- Locks the output of a micro servo to a fixed bracket, so that the servo turns itself and the camera housing round it.
- Along the servo's axis (x), in mm from the housing's centre:
  - output spline, 15 teeth, 3.0 over the tips and 2.7 at the roots, from x 9.9 to 11.8, bored for a 1.2 self-tapping screw;
  - hollow housing journal, bore 5.4, which ends at x 14.4 and turns round this part;
  - bracket's inside, free from x 14.4 to about 18.
- The bracket offers two ribs, one above and one below, 3.0 apart, 5.5 to 6.7 from the axis.
- Torque: 5 mN m in use, 12 mN m at peak. The housing tilts 90°, and any slack shows as a shaking picture.
- Dry and indoors mostly; 100,000 a year.

The spline's teeth are only 0.15 mm high, so the plastic must fill fine detail and not wear loose. Acetal does both, and it slides well if the journal touches it.

A 5 mm neck reaches through the 5.4 mm bore with 0.2 mm all round. Outside, at x 15.2, it becomes a flat lever, 1.6 mm thick and 3.0 mm wide, which fits between the two ribs without play. At about 6 mm from the axis, 12 mN m gives 2 N. Bending where the lever leaves the neck is then about 2 × 3.6 / (1.6 × 3²/6) = 3 MPa, so it could be thinner, but stiffness keeps the picture still.

The screw's head sinks into a 2.6 mm pocket and seats at x 12.8, 1 mm beyond the spline's end, so it draws the horn on without standing in the bracket. A lead-in at the mouth helps the spline to start.

The socket is 0.02 mm smaller all round than the spline, 2.96 over the tips and 2.66 at the roots, so that the screw presses it on. A tooth's flank climbs only 0.15 mm in 12°, so with a socket 0.02 mm larger all round the horn could turn 12 × 0.02 / 0.15 = 1.6° either way, with only the screw's grip against it, and the picture would shake. The press stretches the socket by at most 0.04 / 2.66 = 1.5%, which acetal bears.

CAD program (CadQuery, mm):

```python
"""Servo horn. A long-necked horn, screwed onto the servo's spline: it reaches through the housing's journal, and the bracket's ribs hold it still"""

import math
import cadquery as cq

RIB_DRAFT = 0.6
TINY = 1.2
SPLINE_D, SPLINE_ROOT, SPLINE_TEETH, SPLINE_X = 3.0, 2.7, 15, (9.9, 11.8)  # the servo's output spline
HORN_X, HORN_W, HORN_L, HORN_HUB, HORN_SEAT_X = (15.2, 16.8), 3.0, 7.0, 5.0, 12.8


def polar(r, angle):
    return r * math.cos(math.radians(angle)), r * math.sin(math.radians(angle))


def serration(grow=0.0):
    points = [polar((SPLINE_D if k % 2 else SPLINE_ROOT) / 2 + grow, 180 * k / SPLINE_TEETH) for k in range(2 * SPLINE_TEETH)]
    return cq.Workplane("YZ", origin=(SPLINE_X[0], 0, 0)).polyline(points).close().extrude(SPLINE_X[1] - SPLINE_X[0])


def turned(*profile):
    """A solid turned about the X axis from points (x, radius)."""
    points = [(profile[0][0], 0), *profile, (profile[-1][0], 0)]
    return cq.Workplane("XY").polyline(points).close().revolve(360, (0, 0, 0), (1, 0, 0))


slope = math.tan(math.radians(RIB_DRAFT))
neck_x = SPLINE_X[0] + 0.1
thickness = HORN_X[1] - HORN_X[0]

hub = cq.Workplane("YZ", origin=(HORN_X[0], 0, 0)).circle(HORN_HUB / 2).extrude(thickness)
arm = (
    cq.Workplane("YZ", origin=(HORN_X[0], 0, 0))
    .center(HORN_L / 2, 0)
    .slot2D(HORN_L + HORN_W, HORN_W)
    .extrude(thickness)
)
neck = turned((neck_x, HORN_HUB / 2 - (HORN_X[0] - neck_x) * slope), (HORN_X[0], HORN_HUB / 2))

lead_in = turned((neck_x, SPLINE_D / 2 + 0.2), (neck_x + 0.5, SPLINE_D / 2 - 0.3))
screw_r, head_r = (TINY + 0.2) / 2, 2.6 / 2
counterbore = turned(
    (SPLINE_X[1], screw_r),
    (HORN_SEAT_X, screw_r),
    (HORN_SEAT_X, head_r),
    (HORN_X[1], head_r + (HORN_X[1] - HORN_SEAT_X) * slope),
)

horn = hub.union(arm).union(neck)
# the socket is 0.02 smaller all round than the spline: a light press fit, without slack
horn = horn.cut(serration(-0.02)).cut(lead_in).cut(counterbore)

result = horn
```
